An air reservoir stands upright beside a frame post, and two of these hold it, 260 mm apart. It is a plastic bottle of 62 mm diameter, 0.29 kg, filled to 8.3 bar, so nothing sharp may ever point at it.

Put the datum on the bottle's axis. The post's flat face lies 39 mm to one side. An M5 hexagon bolt, 8 mm across flats with a 3.5 mm head, passes through the post; its line is 14.5 mm off the axis, and its nut is on the far side of the post. The bottle must be gripped firmly enough not to slide when the robot is rammed, and come out with a hand tool. Four a year, used indoors.

A pressurised bottle rules out a screw driven in from the post, so the bolt is turned round: its head sits in the clip and its thread points away. A T-slot, open at the top, takes the head. It is 8.3 mm wide, so the hexagon can't turn while the nut is tightened. Three millimetres of plastic lie between head and post, and at least 2.5 mm between slot and bottle.

The rest is a collar 3 mm thick and 14 mm high, bored 62.1 mm. On one side it has a 2 mm slit between two ears. An M3 screw along the bottle's tangent closes it; shutting the slit would take 0.6 mm off the diameter, so the grip is sure.

PETG is tough enough to flex at the slit. The clip is printed flat, so that the strands run round the ring and take its tension, and the T-slot opens upward without support.

The model, in FreeCAD:

```python
"""Tank clip."""

import FreeCAD as App
import Part
from FreeCAD import Vector

M3_HOLE = 3.4
M5_HOLE = 5.5
FRAME_X = 410
TUBE = 25
END_X = FRAME_X - TUBE / 2
INNER_Y = 235
TANK = (-383, -299)
TANK_D = 62


def block(x, y, z, radius=0):
    """A box between pairs of limits."""
    box = Part.makeBox(x[1] - x[0], y[1] - y[0], z[1] - z[0], Vector(x[0], y[0], z[0]))
    if radius:
        box = box.makeFillet(radius, [e for e in box.Edges if e.BoundBox.ZLength > 1])
    return box


TANK_CLIP_H, TANK_WALL, TANK_EARS, TANK_SCREW, TANK_FOOT = 14, 3, 10, TANK_D / 2 + 8, (-END_X - TANK[0], -INNER_Y - TUBE - TANK[1])


def make_tank_clip():
    """A slit collar round the reservoir, with a foot on the tower post. A T-slot holds its bolt by the head, so that no screw points at the reservoir."""
    x, y = TANK_FOOT
    height = (-TANK_CLIP_H / 2, TANK_CLIP_H / 2)
    base = Vector(0, 0, -TANK_CLIP_H / 2)

    collar = Part.makeCylinder(TANK_D / 2 + 3, TANK_CLIP_H, base)
    foot = block((x - 10, x + 12), (18, y), height, 1)
    ears = block((TANK_SCREW - 9, TANK_SCREW + 5), (-TANK_EARS / 2, TANK_EARS / 2), height, 1)
    clip = collar.fuse([foot, ears]).removeSplitter()

    clip = clip.cut(Part.makeCylinder((TANK_D + 0.1) / 2, TANK_CLIP_H, base))
    clip = clip.cut(block((TANK_SCREW - TANK_D / 4, TANK_SCREW + TANK_D / 4), (-1, 1), height))
    clip = clip.cut(Part.makeCylinder(M3_HOLE / 2, TANK_EARS, Vector(TANK_SCREW, -TANK_EARS / 2, 0), Vector(0, 1, 0)))
    clip = clip.cut(block((x - 4.15, x + 4.15), (y - TANK_WALL - 4, y - TANK_WALL), (-4.8, TANK_CLIP_H / 2)))
    clip = clip.cut(block((x - M5_HOLE / 2, x + M5_HOLE / 2), (y - TANK_WALL, y), (-M5_HOLE / 2, TANK_CLIP_H / 2)))
    return clip.removeSplitter()


result = make_tank_clip()
Part.show(result)
```
